- Keeps seven plug contacts in a car charger's socket from being pushed out backward, and insulates their wire ends.
- Datum: centre contact axis; Y up; Z = 0 on the socket's flat back, positive rearward.
- Sleeves of 7.5 at (0, 0), (±16, 0) and (±8, -13.9); sleeves of 4.5 at (±8, 11.2).
- Each contact's shoulder, 9.5 across (6.5 for the small ones), ends at Z -2, inside a bore of 10 (7 for the small ones). Its tail runs back to Z 12.
- A clamping screw crosses each tail at Z 8: M3, or M2.5 in the small ones. The lower two are reached from below, the rest from above.
- The socket offers three bosses with 2.9 pilot holes for 3.5 thread-forming screws, 31.5 from the centre at 15°, 165° and 270°.
- The socket's well is nominally 51.8 across, with a flat 18.9 above the centre and corners of 4. Its outside stands 3 further out.
- Plug push: 100 N over all contacts. 400 V between neighbours. -30 to 50 °C.
- 20,000 a year.

One moulded plate does both jobs. It is 2.5 mm thick, in flame-retardant, glass-filled PA6, because it touches live metal and takes the plug's push.

On the front, seven spigots 2 mm high enter the bores and end at the contacts' shoulders. At 9.7 and 6.7 mm across they leave 0.15 mm a side, and they lengthen the surface path from one contact to the next.

On the back, a shroud surrounds each tail and runs 1.8 mm past its end. A slot in each shroud, 0.7 mm wider than the clamping screw at the rear and 0.5 mm at the screw itself, lets a driver in from above or below. The slots are open to the rear, so the mould needs no slides for them.

The outline follows the socket's well, with three round ears for the screws.

CAD program (CadQuery, mm):

```python
"""Contact retainer. Z = 0 lies 38.2 in front of the socket's flat back, and Z points forward."""

from math import cos, radians, sin
import cadquery as cq

DRAFT = 1
RIB_DRAFT = 0.6
CLEAR = 3.9
WELL = 51.8
WELL_FLAT = 18.9
WELL_R = 4
EARTH = {"PE": (0, 0)}
POWER = {"L1": (-16, 0), "N": (16, 0), "L2": (-8, -13.9), "L3": (8, -13.9)}
SIGNAL = {"CP": (-8, 11.2), "PP": (8, 11.2)}
CONTACTS = [(EARTH, 7.5, 3), (POWER, 7.5, 3), (SIGNAL, 4.5, 2.5)]  # places, sleeve, screw
SET_Z = -10
SOCKET_BACK = -38.2
CONTACT_Z = -36.2
SHROUD_END = -52
RING_SEAT = 1.25
RETAINER_SCREWS = [(31.5 * cos(radians(a)), 31.5 * sin(radians(a))) for a in (15, 165, 270)]
PLATE_T = 2.5


def rounds(places, d, start, end, draft=RIB_DRAFT):
    """Round bosses."""
    return (
        cq.Workplane("XY", origin=(0, 0, start))
        .pushPoints(list(places))
        .circle(d / 2)
        .extrude(end - start, taper=draft)
    )


def well(grow, start, height):
    flat = WELL_FLAT + grow
    above = cq.Workplane("XY", origin=(0, flat + 20, start)).rect(80, 40).extrude(height)
    return (
        cq.Workplane("XY", origin=(0, 0, start))
        .circle(WELL / 2 + grow)
        .extrude(height)
        .cut(above)
        .edges("|Z and >Y")
        .fillet(WELL_R + grow)  # follows the well's corners
    )


def slots(places, screw, length, start, end):
    """Screw slots, each turned so that its screw faces up or down, clear of the others."""
    centres = [(x, y + (-length / 2 if y < 0 else length / 2)) for x, y in places]
    return (
        cq.Workplane("XY", origin=(0, 0, start))
        .pushPoints(centres)
        .rect(screw + 0.7, length)
        .extrude(end - start, taper=DRAFT)
    )


def make_contact_retainer():
    back = SOCKET_BACK - PLATE_T
    retainer = well(3, back, PLATE_T).union(rounds(RETAINER_SCREWS, 10, back, SOCKET_BACK, 0))
    for contacts, sleeve, screw in CONTACTS:
        places = list(contacts.values())
        slot_end = CONTACT_Z + SET_Z + screw / 2 + 0.8
        retainer = (
            retainer
            .union(rounds(places, sleeve + 2 * RING_SEAT - 0.3, SOCKET_BACK, CONTACT_Z))  # spigots lengthen the creepage paths
            .union(rounds(places, sleeve + 3.8, back, SHROUD_END))
            .cut(rounds(places, sleeve + 0.65, SHROUD_END, CONTACT_Z, 0.5))
            .cut(slots(places, screw, sleeve / 2 + 2, SHROUD_END, slot_end))
        )
    return retainer.cut(rounds(RETAINER_SCREWS, CLEAR, back, SOCKET_BACK, 0))


result = make_contact_retainer()
```
